- Job: carries a robot's roof line forward over its front lamps, frames them and keeps rain off them.
- Datum: the middle lamp's centre, on the upright plane on which the lamps' backs stand.
- Lamps, 50 mm deep: one 146 x 54 mm at the datum, and two 72 x 56 mm at 141 mm to each side. They draw 60 W together and get warm.
- Behind the plane is a flat aluminium bracket, 376 mm wide, that may be drilled. On its back, behind the middle of each lamp, is a heat sink of 3.3 K/W, 79 mm wide and 60 mm high.
- The roof's section there is 409 mm wide at its top, 50 mm above the datum, and 432 mm wide 43 mm below it. Its upper corners have an 18 mm radius. It is ASA. Its edge lies 0.5 mm behind the plane, and elastic adhesive fills the gap.
- Below, 43 mm under the datum, the brow rests on a foam seal on the robot's face.
- Sun, frost, rain and washing.
- 20 a year.

Twenty a year don't pay for a mould, and thick and thin places side by side would be hard to form from sheet. I mill it from an ASA block, which grows with the roof and takes the same paint.

The outside repeats the roof's section. The front leans forward by 22°: the brow is 37 mm deep at the bottom and 75 mm at the top, so its upper edge stands 25 mm ahead of the lamps as a rain shield. Inside, a recess leaves a 9 mm rim.

The rear wall is 18 mm thick. Three windows let the lamps through with 3 mm of air all round, so they stand on the aluminium and don't touch the plastic. The rear wall lies on the same aluminium, though, and warms with it. If two thirds of the 60 W turn to heat, the three sinks hold the bracket about 40 x 3.3 / 3 = 44 K over the air behind it, or 84 °C in air of 40 °C. That air is under a roof in the sun, though: on a 40 °C day it can well be 10 K warmer, and the bracket then comes to 94 °C. ASA softens at about 95 °C, and threads in it creep sooner, so ASA isn't safe here. The brow must be milled from polycarbonate instead, in the same shape and with a primer made for it; that softens at about 145 °C. It grows less than the roof, by 216 x 45 x 0.00003 = 0.3 mm at each end in 45 K, which the elastic adhesive takes. Measure the bracket on the first robot in the sun with all lamps lit. Between the windows two webs 26 mm wide remain. Four M4 threads, 11 mm deep, sit in them, and the bracket is screwed on from behind.

The part in FreeCAD (millimetres):

```python
"""Brow, in the robot's coordinates: y runs to the rear and z up from the ground. The brief's datum is at (0, -1128, 1503)."""

import math
import FreeCAD as App
import Part
from FreeCAD import Vector

ROOF_Z = 1434
ROOF_FRONT = -1128
POD_TOP = 1553
POD_DRAFT = 7
POD_EDGE_R = 18
POD_BASE = ROOF_Z - 14
POD_PLAN = ((221, -1250), (221, -1050, 150), (254, -930, 150), (254, 560, 300), (190, 720, 60))
BROW_ZS = (1460, POD_TOP)
BROW_YS = (-1165, -1203)
BROW_RIM = 9
BROW_FLOOR = -1146
LAMP_X, LAMP_Z, WORK_LAMP, LIGHT_BAR = 141, 1503, (72, 56), (146, 54)
LAMP_GAP = 3
BROW_SCREW_AT = (89, 18)
PITCH = {3: 0.5, 4: 0.7, 5: 0.8, 6: 1, 8: 1.25, 10: 1.5, 12: 1.75, 16: 2}
SIDES = (1, -1)
Y = Vector(0, 1, 0)


def corners(x, y):
    return [(i * x, j * y) for i in SIDES for j in SIDES]


def outline(y, *points):
    """An upright face at y from its corners: (x, z), or (x, z, radius) for a round one."""
    places = [Vector(p[0], y, p[1]) for p in points]
    ends, edges = [], []
    for i, corner in enumerate(places):
        if len(points[i]) == 2:
            ends.append((corner, corner))
            continue
        radius = points[i][2]
        back = (places[i - 1] - corner).normalize()
        ahead = (places[(i + 1) % len(places)] - corner).normalize()
        half_angle = back.getAngle(ahead) / 2
        start = corner + back * (radius / math.tan(half_angle))
        end = corner + ahead * (radius / math.tan(half_angle))
        middle = corner + (back + ahead).normalize() * (radius / math.sin(half_angle) - radius)
        edges.append(Part.Arc(start, middle, end).toShape())
        ends.append((start, end))
    for i in range(len(ends)):
        edges.append(Part.LineSegment(ends[i - 1][1], ends[i][0]).toShape())
    return Part.Face(Part.Wire(Part.sortEdges(edges)[0]))


def symmetric(y, *half):
    return outline(y, *half, *[(-p[0], *p[1:]) for p in reversed(half)])


def holes(d, depth, places):
    """Holes that go forward from each place."""
    return [Part.makeCylinder(d / 2, depth, place, -Y) for place in places]


def tapped(d, depth, places):
    """Blind threads, with the tap drill three pitches deeper."""
    return holes(d, depth, places) + holes(tap_drill(d), depth + 3 * PITCH[d], places)


def tap_drill(d):
    return {8: 6.8, 12: 10.2}.get(d, d - PITCH[d])


LAMP_XS = (-LAMP_X, 0, LAMP_X)
BROW_SCREWS = [(x, LAMP_Z + z) for x, z in corners(*BROW_SCREW_AT)]


def brow_half(z):
    return POD_PLAN[0][0] - (z - POD_BASE) * math.tan(math.radians(POD_DRAFT))


def brow_outline(y, inset=0, sill=0):
    """It carries on the section of the roof's spine; with a sill, its lower corners are round too."""
    low, high = BROW_ZS[0] + sill, BROW_ZS[1] - inset
    shift, radius = inset / math.cos(math.radians(POD_DRAFT)), POD_EDGE_R - inset
    lower = (brow_half(low) - shift, low, radius) if sill else (brow_half(low) - shift, low)
    return symmetric(y, lower, (brow_half(high) - shift, high, radius))


def lamp_windows():
    windows = []
    for x, (width, height) in zip(LAMP_XS, (WORK_LAMP, LIGHT_BAR, WORK_LAMP)):
        w, h, radius = width / 2 + LAMP_GAP, height / 2 + LAMP_GAP, 9 + LAMP_GAP
        face = outline(ROOF_FRONT + 1, *[(x + i * w, LAMP_Z + j * h, radius)
                                         for i, j in ((1, 1), (-1, 1), (-1, -1), (1, -1))])
        windows.append(face.extrude(-Y * (ROOF_FRONT - BROW_FLOOR + 2)))
    return windows


def brow_front():
    """The space in front of the brow's sloping face."""
    run, rise = BROW_YS[1] - BROW_YS[0], BROW_ZS[1] - BROW_ZS[0]
    bottom = Vector(-300, BROW_YS[0] - run, BROW_ZS[0] - rise)
    top = Vector(-300, BROW_YS[1] + run, BROW_ZS[1] + rise)
    front = Vector(-300, top.y, bottom.z)
    return Part.Face(Part.makePolygon([bottom, top, front, bottom])).extrude(Vector(600, 0, 0))


# The block is 20 too long, and the sloping face trims it
brow = brow_outline(ROOF_FRONT).extrude(-Y * (ROOF_FRONT - BROW_YS[1] + 20))
brow = brow.cut(brow_outline(BROW_FLOOR, BROW_RIM, BROW_RIM).extrude(-Y * 100))
brow = brow.cut(brow_front())
for tool in lamp_windows() + tapped(4, 11, [Vector(x, ROOF_FRONT, z) for x, z in BROW_SCREWS]):
    brow = brow.cut(tool)

result = brow
Part.show(result)
```
